This wall closes the front of the box body of a table-top spacecraft model and carries the fittings there. Sizes in mm from the middle of its lower edge, x right, z up.
- It covers the whole front, 300 x 440.
- Side walls, 4 thick and flush with its ends, bring 50 long tenons at z 60, 220 and 380.
- The floor, 9 thick from z 0, and a 4 thick shelf centred on z 144.9 bring 50 long tenons at x ±75.
- M4 screws: (-73, 421), (-27, 415), (-44, 379), (-73, 346), (-22, 348), (-73, 248), (0, 250).
- M5 screw: (0, 107). A 3 mm dowel: (4.5, 117).
- 2.9 mm screws into battens behind: x ±127, z 165, 231, 263, 329.
- Gold film, 0.05 thick, is stuck all over its face.
- Fittings up to 110 long may be pushed sideways with 30 N.
- Ten a year, used indoors.

Film this thin shows and tears over any gap, so the wall is a whole plate with no lightening windows. I choose 4 mm plywood, which is stiff, light and glues well to the tenons. Ten a year suit a laser, which needs no tool for the outline.

The tenons fix the openings. The side walls' tenons enter notches 4 mm deep in the two long edges, the floor's enter notches in the lower edge, and the shelf's go through two closed slots. Each is 50.4 mm long for a 50 mm tenon, so that the box goes together by hand and the glue has room.

The laser cuts the 17 round holes in the same run, so they need no drilling jig and keep their places to the outline. They are 4.5 mm for M4, 5.5 for M5, and 3.2 for the dowel and the small screws. All are clearance holes, since 4 mm of plywood is too thin to hold a thread: the fittings are clamped through the wall, and the small screws bite in the battens.

The part in OpenSCAD (millimetres):

```openscad
// Front wall, lying flat: y is the brief's z, and the film's face is at z = 4. The bulkhead is the brief's shelf.

$fn = 96;
EPS = 0.01;

BUS_W = 300;
BUS_H = 440;
WALL = 4;
FLOOR_T = 9;
TENON = 50;
TENON_PLAY = 0.4;
TENON_AT = [-75, 75];  // along the edges of floor and bulkhead
CORNER_TENONS = [60, 220, 380];  // side walls into the front wall
PORTS = [[-73, 421], [-27, 415], [-44, 379], [-73, 346], [-22, 348], [-73, 248]];
DOME_Z = 250;
DISH_Z = 107;
DISH_TURN = 24;
DOWEL_R = 11;
BRACKET_X = 127;
BRACKET_Z = [198, 296];
BRACKET_PITCH = 66;
BRACKETS = [for (side = [-1, 1], z = BRACKET_Z) [side * BRACKET_X, z]];
BRACKET_SCREWS = [for (at = BRACKETS, end = [-1, 1]) at + [0, end * BRACKET_PITCH / 2]];
DOWEL_AT = [DOWEL_R * sin(DISH_TURN), DISH_Z + DOWEL_R * cos(DISH_TURN)];
WING_Z = 175;  // axis of a wing on the right side wall; the block behind it stands on the bulkhead
WING_BLOCK = [18, 60, 56];
BLOCK_GAP = 0.1;  // the glue line to the bulkhead, which settles under the block by the play of its tenons
BULKHEAD_Z = WING_Z - WING_BLOCK[2] / 2 - BLOCK_GAP - WALL;  // its underside
CLEAR_M4 = 4.5;  // ISO 273 medium
CLEAR_M5 = 5.5;
WOOD_CLEAR = 3.2;

// Round holes at these places, as a sketch to subtract.
module holes(places, diameter) {
    for (at = places)
        translate(at)
            circle(d = diameter);
}

// The holes that go through the front wall and its foil.
module front_holes() {
    holes(concat(PORTS, [[0, DOME_Z]]), CLEAR_M4);
    holes([[0, DISH_Z]], CLEAR_M5);
    holes([DOWEL_AT], WOOD_CLEAR);
    holes(BRACKET_SCREWS, WOOD_CLEAR);
}

// Notches for the floor's tenons and mortises for the bulkhead's.
module wall_mortises() {
    for (at = TENON_AT) {
        translate([at - (TENON + TENON_PLAY) / 2, -EPS])
            square([TENON + TENON_PLAY, FLOOR_T + EPS]);
        translate([at, BULKHEAD_Z + WALL / 2])
            square([TENON + TENON_PLAY, WALL + TENON_PLAY], center = true);
    }
}

// Notches in the side edges for the tenons of the side walls.
module corner_notches() {
    for (side = [-1, 1], z = CORNER_TENONS)
        translate([side * (BUS_W - WALL + EPS) / 2, z])
            square([WALL + EPS, TENON + TENON_PLAY], center = true);
}

linear_extrude(height = WALL)
    difference() {
        translate([-BUS_W / 2, 0])
            square([BUS_W, BUS_H]);
        corner_notches();
        wall_mortises();
        front_holes();
    }
```
